When a welding robot stops feeding, its heavy wire spool must not run on. A spring presses a felt ring on the spool's face, and your part goes between spring and felt. It also has to keep the turning spool from unscrewing the hand nut behind the spring. Quantity: 400 a year.

About the spindle's axis: the plastic spindle is 20 mm in diameter, threaded at its end, with one flat 8.5 mm from the axis. The felt is 70 mm outside and 21 inside. The spool's face begins at up to 53 mm diameter, so only the felt beyond that is supported. The spring is 30 mm outside, of 2 mm wire, and pushes with 47 N. Spools differ by 3 mm in width, and your part has to follow. Drag on it reaches 0.5 N m. It sits dry in a closed drum, and there is 12 mm for the spring in front of it.

The spring pushes near the middle and the spool holds only the rim, so the washer must spread the force without dishing. In 2 mm steel the bending moment across the middle is about 250 N mm on a section of 33 mm³, or 8 MPa. It stays flat and the felt wears evenly.

It is 70 mm across, like the felt, so the whole supported ring is pressed.

The hole is D-shaped: 20.6 mm round, with a flat 8.8 mm from the axis. That leaves 0.3 mm all round, enough to slide the 3 mm between narrow and wide spools, while the flat stops it from turning. Once the washer has turned and shifted through that play, the edge of the spindle's flat bears with a lever of 4.15 mm. The drag of 0.5 N m then puts about 120 N on the flat's edge and never reaches the nut.

The flat shape is laser cut from S235. Tumbling takes the sharp edge off the hole, which would otherwise scrape the plastic thread, and zinc keeps rust out of the felt.

The part in CadQuery (millimetres):

```python
"""Brake washer. Keyed on the spindle's flat, so that the spool can't turn the nut."""

import cadquery as cq

SPINDLE_END = 20
SPINDLE_FLAT = 8.5
BRAKE_D = 70
BRAKE_T = 2


washer = (
    cq.Workplane("XY")
    .circle(BRAKE_D / 2)
    .circle((SPINDLE_END + 0.6) / 2)
    .extrude(BRAKE_T)
    .moveTo(SPINDLE_FLAT + 5.3, 0)
    .rect(10, 30)
    .extrude(BRAKE_T)
)

result = washer
```
